- A robot backs under a cabinet cart and lifts it on a deck. This part stops the cart and keeps fingers out of the gap ahead of the deck.
- Datum: floor under the robot's swivel axis; y to the rear, z up.
- Stopping face: y = 81. The seated cabinet's straight lower edge, 3 mm high, lies at y = 82, and its wall 2 mm further back. The edge starts at z = 351 on the floor and at 373 when lifted.
- Support: two uprights at x = ±165 with rear faces at y = 12.7 and slots for M6 nuts, from z = 276 to 692. Four spacers, 16 mm across, 8 mm in the bore and 63.3 mm long, hold the part off them.
- Deck: front edge at y = 84, x = ±261; its top moves from z = 278 to 318.
- Below: a plate with its top at z = 251, which reaches to x = ±52 under the part; side rails with inner faces at x = ±228.6 and tops at z = 266.8; on these, bearing blocks for the lift, from x = ±212.6 outward, with tops at z = 250.7.
- A photo sensor, lens 8 mm, M3 holes 28 apart, must see the cabinet in both positions.
- Load: 1,160 N if the drive stalls against a braked cart.
- 100 a year, indoors.

Stop and finger guard lie in the same plane, so one flat plate does both. It is laser-cut from 5 mm 5052 aluminium.

The lower band is as wide as the deck and ends at z = 322, 4 mm above the raised deck. It keeps 3 mm from the rails and the plate below, too little for a finger. But between the plate and the bearing blocks its lower edge has nothing under it for 160 mm on each side, and there a finger can reach under it to the lift's arms. This part doesn't close that way: the lift needs a guard of its own from below. Above the band it narrows to 384 mm and rises to z = 402, so it overlaps the cabinet by 29 mm lifted and by 51 on the floor. Two small ears rise above that.

The cabinet's edge meets the plate about midway between the screws at x = ±165, z = 305 and 385. A stall puts 580 N on each side, which makes 11 N m over the 80 mm between them. The outer 54 mm of the plate then sees about 50 MPa. Countersinks keep the screw heads below the stopping face.

The sensor looks through a 10 mm window at z = 389, above the cabinet's lower edge in both positions. Its M3 threads are cut in the plate.

The part in build123d (millimetres):

```python
"""Deck stop. Spacers hold it behind the frame's uprights. z counts from the floor; y = 0 is the stopping face, which lies at y = 81 on the robot.
Its lower band guards the deck's front edge, and comes within 3 of the plate below and the rails."""

import math
from build123d import *

X, Y, Z = Vector(1, 0, 0), Vector(0, 1, 0), Vector(0, 0, 1)
SIDES = (-1, 1)
CUT = Mode.SUBTRACT


def mirrored(*spots):
    """Each spot on the left and on the right."""
    return [(side * x, *rest) for x, *rest in spots for side in SIDES]


PITCH = {3: 0.5, 4: 0.7, 5: 0.8, 6: 1.0, 8: 1.25, 12: 1.75}
CLEAR = {3: 3.4, 4: 4.5, 5: 5.5, 6: 6.6, 8: 9.0}
P = 25.4
FRAME_HALF = 254
FRAME_FOOT = 216
RAIL_HALF = FRAME_HALF - P
LOWER_Z = 263.7
INNER_X = 165
HITCH_T = 8
POST_TOP = LOWER_Z - P / 2 - HITCH_T
CARRIER_Z = FRAME_FOOT + P
DECK_TOP = 318
DECK_HALF = 261
STOP_T = 5
STOP_HALF = 192
STOP_TOP = 402
STOP_EAR_TOP = 428
STOP_SCREWS = mirrored((INNER_X, 305), (INNER_X, 385))
HOME_Z, HOME_WINDOW, HOME_SCREW = 389, 10, 14  # a sensor looks through the deck stop, and sees the cabinet within 5 of it
hole_table = []  # every hole of the pieces built so far, for the shop's programs


def outline(*spots):
    """A face through corners (u, v), or (u, v, radius) where they are rounded."""
    points, runs = [Vector(*s[:2]) for s in spots], []
    for k, spot in enumerate(spots):
        at = points[k]
        if len(spot) < 3 or not spot[2]:
            runs.append([at])
            continue
        back, on = (points[k - 1] - at).normalized(), (points[(k + 1) % len(spots)] - at).normalized()
        half = math.acos(back.dot(on)) / 2
        reach = spot[2] / math.tan(half)
        runs.append([at + back * reach, at + (back + on).normalized() * (spot[2] / math.sin(half) - spot[2]), at + on * reach])
    edges = []
    for run, following in zip(runs, runs[1:] + runs[:1]):
        if len(run) == 3:
            edges.append(Edge.make_three_point_arc(*run))
        if (following[0] - run[-1]).length > 1e-6:
            edges.append(Edge.make_line(run[-1], following[0]))
    face = Face(Wire(edges))
    return face if face.normal_at().Z > 0 else -face


def symmetric(*half):
    """An outline from its right half."""
    return outline(*half, *((-u, *rest) for u, *rest in half[::-1] if u))


def prism(face, axis, low, high, mode=Mode.ADD):
    """Extrudes a sketch along "x" (drawn in y and z), "y" (x and z) or "z" (x and y)."""
    plane, way = {"x": (Plane.YZ, X), "y": (Plane.XZ, Y), "z": (Plane.XY, Z)}[axis]
    return extrude(Pos(way * low) * (plane * face), amount=high - low, dir=way, mode=mode)


def seat(at, out, x=None):
    """The place of a piece whose z points out of its seat."""
    return Plane(origin=at, z_dir=out, x_dir=x).location


def drill(spots, along, d, depth, tap=False, blind=False, sink=0, ream=False):
    """Holes from spots on a face. A blind one ends in the drill's point, three pitches under its thread; sink: a countersink's diameter."""
    core = d - PITCH[d] if tap else d
    floor = depth + 3 * PITCH[d] if tap and blind else depth
    mouth = [(sink / 2, 0), (d / 2, (sink - d) / 2)] if sink else [(d / 2, 0)]
    end = [(core / 2, depth), (core / 2, floor)] if floor > depth else []
    cutter = Solid.revolve(Plane.XZ * outline((0, 0), *mouth, (d / 2, depth), *end, (0, floor + 0.3 * core * blind)), 360, Axis.Z)
    add([seat(spot, along) * cutter for spot in spots], mode=CUT)
    hole_table.extend(dict(at=Vector(spot), along=Vector(along), d=d, core=core, depth=depth, floor=floor, tap=tap, blind=blind, sink=sink, ream=ream) for spot in spots)


def on_y(spots, y, about=(0, 0)):
    return [(about[0] + u, y, about[1] + v) for u, v in spots]


ear, foot, step, band = (INNER_X + 10, INNER_X - 10), POST_TOP + HITCH_T + 3, CARRIER_Z + P + 3, DECK_TOP + 4
with BuildPart() as stop:
    prism(symmetric((RAIL_HALF - 3, foot, 3), (RAIL_HALF - 3, step, 2), (DECK_HALF, step, 3), (DECK_HALF, band, 3), (STOP_HALF, band, 3), (STOP_HALF, STOP_TOP, 3),
                    (ear[0], STOP_TOP, 2), (ear[0], STOP_EAR_TOP, 3), (ear[1], STOP_EAR_TOP, 3), (ear[1], STOP_TOP, 2)), "y", -STOP_T, 0)
    drill(on_y(STOP_SCREWS, 0), -Y, CLEAR[6], STOP_T, sink=13.5)
    drill([(0, 0, HOME_Z)], -Y, HOME_WINDOW, STOP_T)
    drill(on_y(mirrored((HOME_SCREW, HOME_Z)), -STOP_T), Y, 3, STOP_T, tap=True)

result = stop.part
```
